In a hand-cranked rotary table, this wheel turns the table by 4 degrees for each turn of a worm. Depths are below the table's underside, to which it is bolted.

- Worm: single-start, right-hand, module 1.25, pressure angle 20°, 17.5 mm pitch and 20 mm outside diameter. Its axis is 65 mm from the table's axis, 18.2 mm deep.
- For free spinning the worm moves 3.85 mm away and 1.8 mm deeper. It must then clear the wheel.
- The wheel centres on a 72 mm flange, 16 mm deep.
- The table has four M6 threads at 43.5 mm radius, and a 6 mm dowel midway between two of them.
- A fixed bearing housing, 88 mm across, rises to 18 mm depth inside the wheel.
- Room: 124 mm diameter, 26 mm deep.
- Cutting torque is 60 N m. The worm dips in oil.
- 1,500 a year.

Four degrees a turn from a single-start worm means 360 / 4 = 90 teeth, with a pitch radius of 56.25 mm. At 60 N m they carry 60 / 0.05625 = 1,067 N. The teeth are throated to wrap round the worm, so they bear along a line. Ductile iron GJS-600 is tougher at their roots than grey iron.

The rim is cut off at 117.5 mm diameter. Full throat corners would reach 121 mm and foul the withdrawn worm by 0.7 mm; now it clears by 0.4 mm.

A 100 mm recess from below passes round the bearing housing with 6 mm to spare at the side and 2 mm above. It leaves 4.7 mm of iron behind the tooth roots. The four screw heads are sunk 6.5 mm, so they clear the housing too.

The blank is turned from tube and the teeth are milled on five axes. The dowel hole is reamed on into the table once the teeth are clocked true, and so keeps that position.

The part in CadQuery (millimetres):

```python
"""Worm wheel. z runs along the table's axis toward the table, whose underside is at z = 68: a depth below it is 68 - z."""

from math import atan, cos, hypot, pi, radians, sin, sqrt, tan
import cadquery as cq

CAP_HOLE = {3: (3.4, 6), 4: (4.5, 8), 6: (6.6, 11), 8: (9, 14), 10: (11, 18)}  # clearance hole, counterbore
FITTED = 0.01
EDGE = 0.5
SEAT_Z = 68
SPINDLE_FLANGE_D = 72
SPINDLE_FLANGE_Z = 52
SPINDLE_SCREW_Z = 58.5
SPINDLE_TAP = (6, 12.5)
MODULE = 1.25
TEETH = 90
WORM_PD = 17.5
PRESSURE_ANGLE = 20
WHEEL_W = 12
WHEEL_HUB_D = 108
WHEEL_RECESS_D = 100
WHEEL_SCREW_R = 43.5
DOWEL = (6, 20)
SLEEVE_Z = 47  # height of the eccentric sleeve's axis, about which the worm swings out
ECCENTRIC = 3
MESH_ANGLE = 20
WHEEL_R, LEAD, FLANK_SLOPE = MODULE * TEETH / 2, pi * MODULE, tan(radians(PRESSURE_ANGLE))
THROW = ECCENTRIC * cos(radians(MESH_ANGLE)), ECCENTRIC * sin(radians(MESH_ANGLE))  # from here the worm swings clear of the wheel's throat
WORM_Y, WORM_Z = -WHEEL_R - WORM_PD / 2, SLEEVE_Z + THROW[0]
WHEEL_Z = WORM_Z - WHEEL_W / 2
WHEEL_D = 2 * WHEEL_R + 4 * MODULE


def wheel_blank():
    front = WHEEL_Z + WHEEL_W
    recess, outer, hub, bore = WHEEL_RECESS_D / 2, WHEEL_D / 2, WHEEL_HUB_D / 2, SPINDLE_FLANGE_D / 2
    throat = (
        cq.Workplane("XZ")
        .moveTo(-WORM_Y, WORM_Z)
        .circle(WORM_PD / 2 - MODULE)
        .revolve(360, (0, 0), (0, 1))
    )
    return (
        cq.Workplane("XZ")
        .polyline([
            (recess + EDGE, WHEEL_Z),
            (outer, WHEEL_Z),
            (outer, front),
            (hub, front),
            (hub, SEAT_Z - EDGE),
            (hub - EDGE, SEAT_Z),
            (bore + EDGE, SEAT_Z),
            (bore, SEAT_Z - EDGE),
            (bore, SPINDLE_FLANGE_Z),
            (recess, SPINDLE_FLANGE_Z),
            (recess, WHEEL_Z + EDGE),
        ])
        .close()
        .revolve(360, (0, 0), (0, 1))
        .cut(throat)
    )


def wheel_flank(z, u, side):
    """The point of a flank that the worm's thread touches, z off the wheel's middle and u from the worm's axis."""
    r = hypot(u, z)
    thread = MODULE / 2 * atan(z / u) + side * (LEAD / 4 - (r - WORM_PD / 2) * FLANK_SLOPE)
    touch = (u - WORM_PD / 2) / (MODULE / 2 * z / r**2 + side * FLANK_SLOPE * u / r)
    x, turn = -WORM_Y - u, (thread - touch) / WHEEL_R
    return x * cos(turn) - touch * sin(turn), x * sin(turn) + touch * cos(turn)


sections = []
for z in [k * (WHEEL_W + 1) / 6 for k in range(-3, 4)]:
    root = sqrt((WORM_PD / 2 + 1.25 * MODULE) ** 2 - z**2)
    tip = max(sqrt((WORM_PD / 2 - MODULE) ** 2 - z**2), -WORM_Y - WHEEL_D / 2)
    left, right = [[wheel_flank(z, u, side) for u in (root, (root + tip) / 2, tip)] for side in (-1, 1)]
    bottom = (left[0][0] + right[0][0]) / 2 - 0.12 * MODULE, (left[0][1] + right[0][1]) / 2
    sections.append(
        cq.Workplane("XY", origin=(0, 0, WORM_Z + z))
        .moveTo(*left[0])
        .threePointArc(left[1], left[2])
        .lineTo(*right[2])
        .threePointArc(right[1], right[0])
        .threePointArc(bottom, left[0])
        .close()
        .val()
    )
gap = cq.Solid.makeLoft(sections)
gaps = cq.Compound.makeCompound(
    [gap.rotate((0, 0, 0), (0, 0, 1), -90 + 360 * k / TEETH) for k in range(TEETH)]
)

wheel = (
    wheel_blank()
    .copyWorkplane(cq.Workplane(cq.Plane((0, 0, SPINDLE_FLANGE_Z), (1, 0, 0), (0, 0, -1))))
    .polarArray(WHEEL_SCREW_R, 45, 360, 4)
    .cboreHole(*CAP_HOLE[SPINDLE_TAP[0]], SPINDLE_SCREW_Z - SPINDLE_FLANGE_Z)
    # drilled and reamed on into the table, once the teeth are clocked true to the spindle within 0.01
    .copyWorkplane(cq.Workplane("XY", origin=(0, WHEEL_SCREW_R, SEAT_Z)))
    .hole(DOWEL[0] - FITTED, SEAT_Z - SPINDLE_FLANGE_Z)
    .cut(gaps)
)

result = wheel
```
